We need the rear deck of a free-standing rehabilitation machine, ten a year, used indoors: it carries two sliding columns, each pressing down with 360 N anywhere from 120 to 220 mm off the middle, and stands on feet 72 mm below its top face, at x ±334, y 334 (x from the middle, y back from the front edge). On top sit four 300 × 30 mm rail bars centred at x ±180, y 60 and 205, whose five threads at 60 mm pitch are tapped from above after welding; M4 screws of other units land at (±80, 108), (±80, 156), (±320, 308) and (±60, 342), the last pair holding a terminal block that hangs 44 mm down. An M25 socket at (0, 263), M12 fuse holders at (±35, 263) and 24 mm cable grommets at (±66, 263) pass through, and two steel legs, 60 wide and 40 high, meet the front at x ±100, level with the underside. Behind each leg a 4 mm steel rib is welded in from front to rear, a 4 mm plate closes each end, and the feet's 56 mm square plates are welded on at the rear corners.

The deck spans 668 mm between its feet. As a flat 4 mm sheet it would sag about 9 mm under the two columns. Folding both long edges down by 72 mm makes it several hundred times stiffer, brings it down to the level of the feet, and gives the legs a face to be welded to, which the ribs behind it keep from bending. The skirts also hide the terminal block, with 24 mm to spare.

I cut it from 4 mm S235, which welds well to the bars and legs, and fold it to a channel 720 × 360 mm with 4 mm inside radius. All holes are in the flat deck, away from the bends. The M4 threads are cut straight into the sheet, 4 mm being nearly six turns, enough for light units. Under each rail bar are five 6 mm holes, so that the tap for the bar's M4 threads can run through without touching the deck.

The model, in CadQuery:

```python
"""Base pan. x is measured from the middle; y is 230 at the front edge, and z is 117 at the top face."""

import cadquery as cq

SMALL_HOLE = 12.2
PAN_X, PAN_Y, PAN_Z, PAN_T, PAN_BEND_R = 360, (230, 590), (45, 117), 4, 4
TRACK_X = 180
TRACK_Y = (290, 435)
TRACK_HOLES = [60 * k for k in range(-2, 3)]
TAP_RELIEF = 6
PUSHER_Y = 362
PUSHER_BOLTS = [(80, -24), (80, 24)]
CHAIN_Y = 538
TROUGH_BOLTS = (-320, 320)
SOCKET_Y = 493
DECK_LEADS, FUSES, SOCKET = [(-66, SOCKET_Y), (66, SOCKET_Y)], [(-35, SOCKET_Y), (35, SOCKET_Y)], (0, SOCKET_Y)
TERMINAL_BOLTS = [(-60, 572), (60, 572)]
DECK_GROMMET_HOLE = 24


def middle(span):
    return (span[0] + span[1]) / 2


def length(span):
    return span[1] - span[0]


def around(centre, spots):
    return [(centre[0] + x, centre[1] + y) for x, y in spots]


def mirrored_spots(spots):
    return [(side * x, y) for side in (-1, 1) for x, y in spots]


TRACKS, RAIL_PAD_HOLES = mirrored_spots([(TRACK_X, y) for y in TRACK_Y]), [(x, 0) for x in TRACK_HOLES]
PAN_TAPS = mirrored_spots(around((0, PUSHER_Y), PUSHER_BOLTS)) + [(x, CHAIN_Y) for x in TROUGH_BOLTS] + TERMINAL_BOLTS
PAN_OPENINGS = [(DECK_GROMMET_HOLE, DECK_LEADS), (25.5, [SOCKET]), (SMALL_HOLE, FUSES),
                *((TAP_RELIEF, around(track, RAIL_PAD_HOLES)) for track in TRACKS)]


def bent_block(wall, radius):
    """The pan's block, set in by the wall at the front, rear and top, with its two bends rounded."""
    return (
        cq.Workplane("XY", origin=(0, middle(PAN_Y), PAN_Z[0]))
        .box(2 * PAN_X, length(PAN_Y) - 2 * wall, length(PAN_Z) - wall, centered=(True, True, False))
        .edges("|X and >Z")
        .fillet(radius)
    )


pan = bent_block(0, PAN_T + PAN_BEND_R).cut(bent_block(PAN_T, PAN_BEND_R))

deck = cq.Workplane("XY", origin=(0, 0, PAN_Z[1]))
pan = pan.copyWorkplane(deck).pushPoints(PAN_TAPS).hole(4, PAN_T)
for diameter, spots in PAN_OPENINGS:
    pan = pan.copyWorkplane(deck).pushPoints(spots).hole(diameter, PAN_T)

result = pan
```
